Upper half of the watertight pod in a pool robot; two pump motors sit in it back to back. Datum: centre of the joint with the base, y along the motors, mm.
- Base: bore 109.7, flat flange to 127 across, with an O-ring 115 × 2.5 in its face. Eight 2.9 screws come from below on a 66.5 radius, at 20, 60, 120 and 160° and opposite.
- Motors: 35.8 in diameter, axis at z 60.5, faces at y ±55. Each end cap seals there with a 39 × 1.5 O-ring; four 2.9 screws at ±22 across, ±15 up.
- Robot's cover: four bosses, 7.6 across, end at z 72.5, at (±46, ±54). The whole pod, 2 kg, hangs from them on 3.5 screws.
- Battery: hold it down through foam at z 13.5, x ±29. A board 50 wide lies between, top at z 18.
- 2 m of water outside; 50,000 a year.

At 2 m the water presses with 20 kPa. A flat disc of 51 mm radius and 3.4 mm wall would see 1.24 × 0.02 × (51 / 3.4)² = 5.6 MPa, which PC-ABS carries; it also moulds accurately enough for O-ring faces.

The lid is a shallow drum with a hump along the motors. At each end a collar gives the cap's O-ring a flat land 4 mm wide, and four bosses take its screws. One slide per end forms all of this.

A spigot 4 mm deep centres the lid in the base. Eight bosses, 12 mm high and tied to the wall by ribs, take the joint's screws in blind holes, so no thread leads inside.

Four hollow towers rise to the cover's bosses, which sit in cups 2.5 mm deep and locate the pod. Two ribs inside press on the battery's foam, clear of the board.

CAD program (CadQuery, mm):

```python
"""Pod lid. The joint with the base lies at z = 93.5 (POD_SEAM), not at z = 0."""

import math
import cadquery as cq

PILOT = {2.9: 2.3, 3.5: 2.8}  # cored holes for thread-forming screws
PASS = {2.9: 3.4, 3.5: 4}  # their clearance holes
HANGER, HANGER_Z, HANGER_CUP = (46, 54), 166, 2.5  # bosses for the pod
POD_R = 57
POD_T = 3.4
POD_SEAM = 93.5
POD_TOP = 130
FLANGE_R = 63.5
BOLT_R = 66.5
BOLT_BOSS = 12
LUG_W = 9
BOLT_ANGLES = [turn + angle for turn in (0, 180) for angle in (20, 60, 120, 160)]  # uneven, so that the lid fits only fore and aft
PUMP_Z, MOTOR_Y, TUNNEL_Y, TUNNEL_R, TUNNEL_T = 154, 55, 46, 21.6, 2.8
CAP_R = 22.7
CAP_EAR = (22, 15)
DECK_Z = 65
PAD_X = 29
PAD_SQUEEZED = 2
PACK_H = 38
PACK_Z = DECK_Z + PAD_SQUEEZED
MOTOR_D = 35.8
ENDS = [cq.Location((0, 0, 0), (0, 0, 1), angle) for angle in (0, 180)]
PUMPS = [turn * cq.Location((0, -MOTOR_Y, PUMP_Z), (1, 0, 0), 90) for turn in ENDS]  # z of each points outward, from the motor's face


def tan(degrees):
    return math.tan(math.radians(degrees))


def polar(radius, degrees):
    return radius * math.cos(math.radians(degrees)), radius * math.sin(math.radians(degrees))


def four(x, y):
    return [(x, -y), (-x, -y), (-x, y), (x, y)]


def post(radius, root, tip, draft=1.0):
    """A round boss or core pin along z, with that radius at its root, drafted toward its tip."""
    length = abs(tip - root)
    cone = cq.Solid.makeCone(radius, radius - length * tan(draft), length, cq.Vector(0, 0, root), cq.Vector(0, 0, tip - root))
    return cq.Workplane(obj=cone)


def slab(width, length, root, tip, draft=1.0):
    """A rib, pad or pocket along z, with those sizes at its root, drafted toward its tip."""
    less = abs(tip - root) * tan(draft)
    return (
        cq.Workplane("XY", origin=(0, 0, root))
        .rect(width, length)
        .workplane(offset=tip - root)
        .rect(width - 2 * less, length - 2 * less)
        .loft(ruled=True)
    )


def turned(profile):
    """A body of revolution about z through points (radius, z) or (radius, z, corner radius)."""
    points = [point[:2] for point in profile]
    section = cq.Sketch().polygon(points + points[:1])
    for x, y, corner in (point for point in profile if len(point) == 3):
        section.vertices(cq.selectors.NearestToPointSelector((x, y, 0))).fillet(corner).reset()
    return cq.Workplane("XZ").placeSketch(section).revolve(360, (0, 0, 0), (0, 1, 0))


def pilot(screw, mouth, end):
    """The cored hole for a thread-forming screw."""
    return post(PILOT[screw] / 2 + 0.05, mouth, end, 0.55)


def passage(screw, mouth, end):
    """Its clearance hole."""
    return post(PASS[screw] / 2 + 0.04, mouth, end)


def copies(shape, places):
    """The shape at each of those points or locations."""
    places = [place if isinstance(place, cq.Location) else cq.Location(cq.Vector(*place)) for place in places]
    return cq.Workplane("XY").newObject([shape.val().moved(place) for place in places])


def around(shape, angles):
    """The shape turned about z to each of those angles."""
    return copies(shape, [cq.Location((0, 0, 0), (0, 0, 1), angle) for angle in angles])


def bolt_places():
    return [polar(BOLT_R, angle) for angle in BOLT_ANGLES]


def bolt_webs(start, width, root, tip, draft=1.0):
    """A web from that radius out to each of the pod's screws."""
    return around(slab(BOLT_R - start, width, root, tip, draft).translate(((start + BOLT_R) / 2, 0, 0)), BOLT_ANGLES)


def tunnel(radius, half, foot):
    """A hump along the pumps' axis, with upright sides down to its foot."""
    (x, z), drop = polar(radius, 1), PUMP_Z - foot
    return (
        cq.Workplane("XZ")
        .moveTo(-x, PUMP_Z + z)
        .lineTo(-x - drop * tan(1), foot)
        .lineTo(x + drop * tan(1), foot)
        .lineTo(x, PUMP_Z + z)
        .threePointArc((0, PUMP_Z + radius), (-x, PUMP_Z + z))
        .close()
        .extrude(half + 1, both=True)
        .intersect(slab(80, 2 * half, foot, PUMP_Z + 30))
    )


def motor_room():
    return tunnel(TUNNEL_R - TUNNEL_T, TUNNEL_Y - TUNNEL_T - 0.2, POD_TOP - 6)


def motor_bore(start):
    return post(MOTOR_D / 2 + 0.45, start, TUNNEL_Y - MOTOR_Y - 6, 0.6)


outer, flange, front = POD_R - POD_T + 1.2, POD_SEAM + POD_T, TUNNEL_Y - MOTOR_Y
lean = (POD_TOP - POD_SEAM) * tan(1)

# wall, collar and screw bosses for one pump, about its axis
foot = POD_TOP - 3 - PUMP_Z
plate = (
    cq.Sketch()
    .polygon([(-27.3, foot), (27.3, foot), (26.4, CAP_R), (-26.4, CAP_R), (-27.3, foot)])
    .vertices(">Y")
    .fillet(7)
    .reset()
)
back = (
    cq.Workplane(cq.Plane(origin=(0, 0, 0), xDir=(0, 0, 1), normal=(-1, 0, 0)))
    .polyline([(front - 3.2, foot), (front - 2.4, CAP_R + 1), (front - 5, CAP_R + 1), (front - 5, foot)])
    .close()
    .extrude(30, both=True)
)
ears = [math.degrees(math.atan2(y, x)) for x, y in four(*CAP_EAR)]
end = (
    cq.Workplane("XY", origin=(0, 0, front))
    .placeSketch(plate)
    .extrude(-4)
    .cut(back)
    .union(post(CAP_R - 0.2, front, 0))
    .union(copies(post(3.6, front, 0), four(*CAP_EAR)))
    .union(around(slab(5, 2.2, front, 0).translate((CAP_R, 0, 0)), ears))
)

towers = [math.degrees(math.atan2(y, x)) for x, y in four(*HANGER)]
reach = math.hypot(*HANGER)
lid = (
    turned([(0, POD_SEAM - 4), (outer - 1, POD_SEAM - 4), (outer - 0.45, POD_SEAM - 3), (outer - 0.35, POD_SEAM), (FLANGE_R, POD_SEAM), (FLANGE_R - 0.1, flange), (outer, flange + 0.4), (outer - lean, POD_TOP - 1.5, 4), (0, POD_TOP)])
    .union(tunnel(TUNNEL_R, TUNNEL_Y - 0.6, POD_TOP - 3))
    .union(copies(end, PUMPS))
    # each boss stands on a lug, and a rib ties it to the wall
    .union(copies(post(3.9, POD_SEAM, POD_SEAM + BOLT_BOSS), bolt_places()))
    .union(copies(post(LUG_W / 2 + 0.2, POD_SEAM, flange + 0.5), bolt_places()))
    .union(bolt_webs(FLANGE_R - 3, LUG_W, POD_SEAM, flange + 0.5))
    .union(bolt_webs(outer - 2, 2.6, POD_SEAM + 1, POD_SEAM + BOLT_BOSS - 0.5, 0.8))
    # towers that hang it from the cover, whose bosses enter their cups
    .union(copies(post(7.6, POD_SEAM, HANGER_Z + HANGER_CUP), four(*HANGER)))
    .cut(copies(turned([(0, 0), (4, 0), (4.1, HANGER_CUP - 0.8), (4.9, HANGER_CUP), (0, HANGER_CUP)]), [(x, y, HANGER_Z) for x, y in four(*HANGER)]))
    .union(around(slab(reach - outer, 2.8, POD_SEAM, POD_TOP - 7, 0.8).translate(((outer + reach) / 2 - 2, 0, 0)), towers))
    .union(around(slab(9, 11, POD_SEAM, flange).translate((FLANGE_R + 1.5, 0, 0)), towers))
    .cut(turned([(0, POD_SEAM - 4), (outer - POD_T + 0.1, POD_SEAM - 4), (outer - POD_T - lean, POD_TOP - 1.5 - POD_T, 1.5), (0, POD_TOP - POD_T)]))
    .cut(motor_room())
    # press the battery into its cradle
    .union(copies(slab(2.6, 30, POD_TOP - 2.5, PACK_Z + PACK_H + PAD_SQUEEZED, 0.8), [(PAD_X, 0), (-PAD_X, 0)]))
    .cut(copies(motor_bore(0), PUMPS))
    .cut(copies(pilot(2.9, 0, front), [at * cq.Location(cq.Vector(x, y, 0)) for at in PUMPS for x, y in four(*CAP_EAR)]))
    .cut(copies(pilot(2.9, POD_SEAM, POD_SEAM + 10), bolt_places()))
    .cut(copies(post(5.1, POD_SEAM, HANGER_Z - POD_T, 0.8), four(*HANGER)))
    .cut(copies(passage(3.5, HANGER_Z, HANGER_Z - POD_T), four(*HANGER)))
)

result = lid
```
